This is a front leg of an open stand that carries a drinks cabinet. Heights count from the floor, other sizes from the corner where the outer faces of two rails would meet.

- The rails meet at a right angle. Each is 42 mm wide and 38 mm high, with its top at 595 mm, and ends 42 mm short of the corner.
- Each rail end has two tenons 10 mm wide and 24 mm high, centred 11 and 29 mm behind its outer face and 576 mm up. They are 35.5 and 17.5 mm long, with ends mitred at 45°.
- The cabinet rests on top. Its corner lies 27 and 15 mm inside the rail faces.
- The leg should look alike from front and side, and may stand up to 50 mm outside the rail faces.
- Load: 300 N down and 120 N sideways at the floor, in any direction.
- There are no bars between the legs. The room is heated.
- 40 a year.

Looking alike from front and side suggests a leg set on the diagonal. It is beech under a tinted lacquer, routed from an 80 mm square blank. The mortises are cut while the blank is still square, then chiselled to square corners.

The leg is 59.4 mm across, which is 42 × √2, so each joint face is exactly as wide as its rail. The mortises are 36 and 18 mm deep with 0.2 mm for glue. At least 4 mm of wood stays between them and the outside.

Strength doesn't set the section: 120 N at the floor gives only about 4 MPa below the rail. So the leg tapers to 51 mm across at the foot, and a 15 mm cove slims it under each rail. The outer face rolls into the top with a 42 mm radius. The round starts about 11 mm outside the cabinet's corner, so the cabinet sits on flat wood.

The model, in CadQuery:

```python
"""Front leg."""

from math import sqrt
import cadquery as cq

FIT = 0.2  # room for glue in the mortises
STAND_H = 595
RAIL_H = 38
RAIL_W = 42
LEG_OUT, FOOT_OUT, FOOT_W = 23, 16, 51  # front legs, along and across the diagonal
SHOULDER_R, COVE_R = 42, 15
TENON_W = 10
TENON_H = 24
TENON_INSET = 6
TENON_GAP = 8
LEG_W = RAIL_W * sqrt(2)
TAPER_TOP = STAND_H - RAIL_H - COVE_R
TENON_Z = STAND_H - RAIL_H / 2
TENON_Y = [-TENON_INSET - TENON_W / 2 - n * (TENON_W + TENON_GAP) for n in range(2)]
MORTISES = [(y, RAIL_W + y + TENON_W / 2) for y in TENON_Y]  # middle and depth


def mortises(inset):
    """Twin mortises in both joint faces of a leg, their corners cut square."""
    cuts = cq.Workplane()
    for y, depth in MORTISES:
        for plane, origin, length in (("YZ", (-inset, 0, 0), depth), ("XZ", (0, -inset, 0), -depth)):
            cuts = cuts.union(
                cq.Workplane(plane, origin=origin)
                .center(y, TENON_Z)
                .rect(TENON_W + FIT, TENON_H + FIT)
                .extrude(length)
            )
    return cuts


diagonal = cq.Plane(origin=(0, 0, 0), xDir=(1, 1, 0), normal=(1, -1, 0))
across = cq.Plane(origin=(0, 0, 0), xDir=(-1, 1, 0), normal=(1, 1, 0))

side = (
    cq.Sketch()
    .polygon([(-LEG_W, 0), (FOOT_OUT, 0), (LEG_OUT, STAND_H - SHOULDER_R), (LEG_OUT, STAND_H),
              (-LEG_W, STAND_H), (-LEG_W, 0)])
    .push([(LEG_OUT - SHOULDER_R / 2, STAND_H - SHOULDER_R / 2)])
    .rect(SHOULDER_R, SHOULDER_R, mode="s")
    .reset()
    .push([(LEG_OUT - SHOULDER_R, STAND_H - SHOULDER_R)])
    .circle(SHOULDER_R)
    .reset()
    .clean()
)
leg = cq.Workplane(diagonal).placeSketch(side).extrude(LEG_W, both=True)

leg = leg.intersect(
    cq.Workplane(across)
    .polyline([(-FOOT_W / 2, 0), (FOOT_W / 2, 0), (LEG_W / 2, TAPER_TOP), (LEG_W / 2, STAND_H),
               (-LEG_W / 2, STAND_H), (-LEG_W / 2, TAPER_TOP)])
    .close()
    .extrude(LEG_W, both=True)
)

for face in ("XZ", "YZ"):
    leg = leg.intersect(
        cq.Workplane(face)
        .moveTo(COVE_R - RAIL_W, 0)
        .lineTo(COVE_R - RAIL_W, TAPER_TOP)
        .tangentArcPoint((-RAIL_W, STAND_H - RAIL_H), relative=False)
        .lineTo(-RAIL_W, STAND_H)
        .lineTo(LEG_W, STAND_H)
        .lineTo(LEG_W, 0)
        .close()
        .extrude(LEG_W, both=True)
    )

result = leg.cut(mortises(RAIL_W))
```
